- Job: a large push button on top of a toy robot's head. Two coloured lamps under it, at x = ±8, z = 38.5, must shine through.
- Datum: the head's middle; x sideways, y back, z up.
- Hinge: along x at y = -3.5, z = 49.9. The surrounding crest has bearing room for 1.8 mm journals out to x = ±16.6. It is open behind and below, where a rib and two pads on the head close it.
- Opening in the crest: about 28 mm wide at the hinge and about 16 at its lower end, which is an arc of 41.5 mm radius about the hinge. The crest's outside stands 4 mm off the head, and there is room for a thin edge under it.
- Switch: its tip is at y = -21, z = 35.8, moves 0.25 mm toward +y and needs 1.6 N. It lies inside the head, behind a 5.8 mm round hole at x = 0, z = 35.1.
- A child's finger presses down on the front half. About 1 N should do.
- The button must not come out. 100,000 a year.

Light has to pass and children will hit it, so the button is injection moulded in translucent polycarbonate.

It turns on two 1.8 mm trunnions moulded at its upper end. The switch lies 14.1 mm below the hinge, so it needs 1.6 x 14.1 = 23 N mm. A finger some 25 mm in front of the hinge supplies that with about 1 N.

A 3.6 mm stem ends 0.15 mm short of the switch, so the button doesn't hold it down at rest. With the switch's 0.25 mm, the full stroke is 0.40 mm. The stem's lower edge, 15.1 mm below the hinge, touches first, so the button clicks at 0.40 / 15.1, or 1.5 degrees.

The lower edge is an arc of 41.1 mm about the hinge. Its 0.4 mm gap to the crest therefore stays the same as the button turns. A 1 mm flange reaches under the crest and keeps the button in. The underside follows the head 1.7 mm above it, which leaves room to move. A ring-shaped groove, 0.6 mm deep, shows where to press.

CAD program (CadQuery, mm):

```python
"""Crest button."""

import math
import cadquery as cq

SLIGHT, SHUT_OFF = 0.7, 3.5  # on bosses, ribs and bores, and where steel shuts on steel
HEAD_W, HEAD_UP, HEAD_DOWN = 54.5, 49.5, 44  # from its middle
HEAD_DEPTH = 46  # each way from the seam
CREST_T = 4.0
BUTTON, BUTTON_TOP, BUTTON_REACH = [(7.5, 29.5), (13.5, 49.5), (13.5, 58)], 49.5, 41.1  # its lower edge lies so far from its hinge
BUTTON_DIMPLES, BUTTON_RING_Z = [(6, 36.6), (8.3, 44.4)], 44.5
BUTTON_PEAK = [(0, -19.5, 49.9), (3, -19, 48.6), (0, -9, 54.2), (0, -3.5, 54.6), (9, -3.5, 52.4), (9, -3.5, 50)]
BUTTON_HINGE, TRUNNION_D, TRUNNION_X = (-3.5, 49.9), 1.8, (12.5, 16.4)  # (y, z) at the crown: 1 N down on the ring clicks the 1.6 N switch
BUTTON_FLANGE = [(10.7, 36), (14.8, 49), (14.8, 58)]
BUTTON_FLANGE_T = 1.0
BUTTON_STEM = 3.6
BUTTON_Z = 35.8
BUTTON_PLAY = 0.15
BUTTON_LIFT = 1.7
BOARD_Y = -16


def slope(degrees):
    return math.tan(math.radians(degrees))


def both(half):
    """A whole outline from its right half."""
    return [*half, *((-x, y) for x, y in reversed(half))]


def oblong(width, height, x=0, y=0):
    return [(x + dx, y + dy) for dx, dy in both([(width / 2, -height / 2), (width / 2, height / 2)])]


def grown(points, by):
    """The outline with each side moved outward."""
    corners = [cq.Vector(*p) for p in points]
    way = math.copysign(1, sum(a.cross(b).z for a, b in zip(corners, corners[1:] + corners[:1])))
    out = []
    for before, here, after in zip(corners[-1:] + corners, corners, corners[1:] + corners[:1]):
        m, n = (side.normalized().cross(cq.Vector(0, 0, way)) for side in (here - before, after - here))
        moved = here + (m + n) * (by / (1 + m.dot(n)))
        out.append((moved.x, moved.y))
    return out


def rounded(points, y, radius=0):
    """A closed wire of an (x, z) outline at y; each corner takes the radius, or as much of it as its sides allow."""
    corners = [cq.Vector(x, y, z) for x, z in points]
    if not radius:
        return cq.Wire.makePolygon(corners, close=True)
    arcs = []
    for before, here, after in zip(corners[-1:] + corners, corners, corners[1:] + corners[:1]):
        a, b = before - here, after - here
        half = a.getAngle(b) / 2
        leg = min(radius / math.tan(half), 0.46 * a.Length, 0.46 * b.Length)
        middle = (a.normalized() + b.normalized()).normalized() * (leg * (1 - math.sin(half)) / math.cos(half))
        arcs.append((here + a.normalized() * leg, here + middle, here + b.normalized() * leg))
    edges = []
    for arc, following in zip(arcs, arcs[1:] + arcs[:1]):
        edges += [cq.Edge.makeThreePointArc(*arc), cq.Edge.makeLine(arc[2], following[0])]
    return cq.Wire.assembleEdges(edges)


def along_y(points, start, end, radius=0, draft=SLIGHT):
    """A prism of an (x, z) outline, from one y to another, true to size at start and narrowing by the draft toward end."""
    if not draft:
        return cq.Solid.extrudeLinear(rounded(points, start, radius), [], cq.Vector(0, end - start, 0))
    inset = abs(end - start) * slope(draft)
    return cq.Solid.makeLoft([rounded(points, start, radius), rounded(grown(points, -inset), end, radius)], True)


def rod(start, end, d, draft=0.0):
    """A round body of diameter d at start that widens by the draft toward end."""
    start = cq.Vector(*start)
    way = cq.Vector(*end) - start
    if not draft:
        return cq.Solid.makeCylinder(d / 2, way.Length, start, way)
    return cq.Solid.makeCone(d / 2, d / 2 + way.Length * slope(draft), way.Length, start, way)


def post(at, start, end, d, draft=SLIGHT):
    """A rod along y at (x, z)."""
    return rod((at[0], start, at[1]), (at[0], end, at[1]), d, draft)


def nosed(at, tip, foot, d, lead):
    """A post with a chamfer at its tip."""
    neck_y = tip + math.copysign(lead, foot - tip)
    return post(at, neck_y, foot, d).fuse(post(at, tip, neck_y, d - 2 * lead, 45))


def above(skin, *outlines):
    """What the outlines hold outside a skin: cut from a piece, it leaves a recess with that skin as its floor."""
    return cq.Workplane().add(list(outlines)).combine().cut(skin)


def within(skin, *outlines):
    """What the outlines hold inside a skin: added to a piece, it is a relief with that skin as its top."""
    return cq.Workplane().add(list(outlines)).combine().intersect(skin)


def arch(middle, across, out, fullness, steps=8):
    """Half a superellipse from middle + across over middle + out to middle - across."""
    middle, across, out = cq.Vector(*middle), cq.Vector(*across), cq.Vector(*out)
    points = []
    for k in range(steps + 1):
        c, s = math.cos(math.pi * k / steps), math.sin(math.pi * k / steps) * (k < steps)
        r = (abs(c) ** fullness + s ** fullness) ** (-1 / fullness)
        points.append(middle + across * (r * c) + out * (r * s))
    ways = [out * (math.pi / steps), out * (-math.pi / steps)]
    return cq.Edge.makeSpline(points, tangents=ways, parameters=[float(k) for k in range(steps + 1)], scale=False)


def head_section(y, grow, depth=0.0):
    """The head's outline at a share of its depth."""
    wide, up, down = ((1 - depth ** power) ** (1 / power) * (1 - 0.03 * depth) for power in (2.5, 2.3, 3.6))
    across = ((HEAD_W + grow) * wide, 0, 0)
    return cq.Wire.assembleEdges([
        arch((0, y, 0), across, (0, 0, (HEAD_UP + grow) * up), 2 + 0.3 * wide),
        arch((0, y, 0), across, (0, 0, -(HEAD_DOWN + grow) * down), 2 + 0.75 * wide),
    ])


def dome(grow=0.0):
    """The face half of the head's skin, grown or shrunk."""
    depths = (0, 0.17, 0.34, 0.5, 0.65, 0.78, 0.88, 0.95, 0.985, 0.998)
    return cq.Solid.makeLoft([head_section(-(HEAD_DEPTH + grow) * depth, grow, depth) for depth in depths])


def button_outline(end):
    """Its lower edge is an arc about the hinge."""
    return along_y(both(BUTTON), end, -HEAD_DEPTH, 1).intersect(axle(-20, 20, 2 * BUTTON_REACH, *BUTTON_HINGE))


def button_sides():
    """What the button's flange stays within; it narrows from the hinge forward."""
    return along_y(oblong(2 * BUTTON_FLANGE[-1][0], 60, 0, BUTTON_RING_Z), BUTTON_HINGE[0] + 1, -2 * HEAD_DEPTH, draft=SHUT_OFF)


def button_peak():
    """The convex body over the peak's points and their mirror images."""
    tip, chin, ridge, top, shoulder, foot = BUTTON_PEAK
    chin_l, shoulder_l, foot_l = ((-x, y, z) for x, y, z in (chin, shoulder, foot))
    sides = [(top, shoulder, foot, foot_l, shoulder_l), (foot, chin, chin_l, foot_l), (tip, chin, chin_l)]
    for c, s, f in ((chin, shoulder, foot), (chin_l, shoulder_l, foot_l)):
        sides += [(ridge, top, s), (ridge, s, tip), (tip, s, c), (c, s, f)]
    faces = [cq.Face.makeFromWires(cq.Wire.makePolygon([cq.Vector(*p) for p in side], close=True)) for side in sides]
    return cq.Solid.makeSolid(cq.Shell.makeShell(faces))


def axle(start, end, d, y=0.0, z=0.0):
    return rod((start, y, z), (end, y, z), d)


(y, z), (inner, outer), flange_x = BUTTON_HINGE, TRUNNION_X, BUTTON_FLANGE[-1][0]
ring = post((0, BUTTON_RING_Z), -20, -HEAD_DEPTH, 7.2).cut(post((0, BUTTON_RING_Z), -19, -HEAD_DEPTH - 1, 5.4, -SLIGHT))
dimples = [along_y(oblong(2.6, 4, *at), -22, -HEAD_DEPTH, 1, 0) for at in both(BUTTON_DIMPLES)]
knuckles = [along_y(oblong(flange_x - inner, TRUNNION_D + 0.04, way * (flange_x + inner - 0.2) / 2, z), y, y - 11) for way in (1, -1)]
flange_skin = dome(BUTTON_LIFT + BUTTON_FLANGE_T)

button = (
    within(dome(CREST_T + 0.6), button_outline(y))
    .cut(above(dome(CREST_T), ring, *dimples, along_y(oblong(40, 10, 0, BUTTON_TOP + 5), 0, -HEAD_DEPTH, draft=-SLIGHT)))
    .union(within(flange_skin, along_y(both(BUTTON_FLANGE), y, -HEAD_DEPTH)))  # flange under the crest
    .union(button_peak())
    .cut(dome(BUTTON_LIFT))
    .union(within(flange_skin, *knuckles))
    .intersect(button_sides())
    .union(axle(inner + 0.1, outer, TRUNNION_D, y, z))
    .union(axle(-inner - 0.1, -outer, TRUNNION_D, y, z))
    .union(within(dome(2.6), nosed((0, BUTTON_Z), BOARD_Y - 5 - BUTTON_PLAY, -HEAD_DEPTH, BUTTON_STEM, lead=0.8)))  # stem, just short of the tactile switch
)

result = button
```
